This is the turning shell of an outrunner motor on a spraying drone: it carries the magnets round a fixed, air-cooled winding and drives the propeller at up to 4,500 rpm and 7 N m. Take z = 0 at the top of the shaft's 15 mm collar, on which it rests; above the collar the shaft is 12.04 mm, the magnet ring, neodymium with its own steel back to carry the flux, is 103.94 mm outside and 17 high with its top at z = -5.5, the winding is 96 mm across and reaches up to z = -4, and the rim of the fixed base comes up to z = -25. A propeller adapter with a 42 mm foot sits on top at z = +4 and sends two 4 mm pins, 14 mm either side of the axis, 3.5 mm down into it. We need 600 a year, for work in spray and wash water.

Magnets, shaft and pins must share one axis, so the bell is turned from 6061-T6, bore and magnet seat in one piece, and then milled and drilled.

The shaft bore is 12.00, a press of 0.04 mm. The magnet seat is 104 mm with a small shoulder above it, which sets the ring's height for bonding; the wall round it is 2 mm. The rim ends at z = -24.5, 0.5 mm above the fixed base.

Air has to pass the winding. The 4 mm web is therefore cut into six 9 mm spokes between radii of 24 and 47 mm, and twelve vents, 3 mm high, open the wall between magnets and web. The solid middle still supports the whole adapter foot.

Each pin carries 7 / (2 x 0.014) = 250 N. Over 3.5 x 4 mm that is 18 MPa on the aluminium, so the pin holes need no bushes. They are 4.1 mm, so the adapter lifts off.

CAD program (CadQuery, mm):

```python
"""Motor bell. The brief's z = 0, the top of the shaft's collar, lies at z = 49 here."""

import cadquery as cq

LEAD_IN = 0.5
BELL_D, BELL_LOW, BELL_TOP, BELL_T, MAGNET_SEAT, MAGNET_TOP = 108, 24.5, 53, 4, 104, 43.5
MOTOR_BEARING = (12, 24, 6, 15.8)  # 6901: bore, outside, width, inner ring
SHAFT_D = MOTOR_BEARING[0]
VENTS, VENT_Z, VENT_H, VENT_CUTTER, SPOKES = 12, 45.5, 3, 20, 6
DRIVE_PIN_R = 14
DRIVE_PIN = (4, 20)

MOTOR_BELL = [(MAGNET_SEAT / 2 + LEAD_IN, BELL_LOW), (BELL_D / 2, BELL_LOW), (BELL_D / 2, BELL_TOP - 1), (BELL_D / 2 - 1, BELL_TOP), (SHAFT_D / 2, BELL_TOP),
              (SHAFT_D / 2, BELL_TOP - BELL_T + LEAD_IN), (SHAFT_D / 2 + LEAD_IN, BELL_TOP - BELL_T), (MAGNET_SEAT / 2 - 0.5, BELL_TOP - BELL_T),
              (MAGNET_SEAT / 2 - 0.5, MAGNET_TOP), (MAGNET_SEAT / 2, MAGNET_TOP), (MAGNET_SEAT / 2, BELL_LOW + LEAD_IN)]
VENT_R = BELL_D / 2 + VENT_CUTTER / 2 - 5

bell = cq.Workplane("XZ").polyline(MOTOR_BELL).close().revolve(360, (0, 0, 0), (0, 1, 0))

windows = (
    cq.Sketch()
    .circle(47)
    .circle(24, mode="s")
    .parray(35, 0, 360, SPOKES)
    .rect(40, 9, mode="s")
    .reset()
    .vertices()
    .fillet(4.5)
    .reset()
)
bell = bell.cut(cq.Workplane("XY", origin=(0, 0, BELL_TOP - BELL_T)).placeSketch(windows).extrude(BELL_T))

vents = (
    cq.Workplane("XY", origin=(0, 0, VENT_Z))
    .polarArray(VENT_R, 0, 360, VENTS)
    .circle(VENT_CUTTER / 2)
    .extrude(VENT_H)
)
bell = bell.cut(vents)

drive_pins = (
    cq.Workplane("XY", origin=(0, 0, BELL_TOP))
    .pushPoints([(DRIVE_PIN_R, 0), (-DRIVE_PIN_R, 0)])
    .circle((DRIVE_PIN[0] + 0.1) / 2)
    .extrude(-BELL_T)
)
bell = bell.cut(drive_pins)

result = bell
```
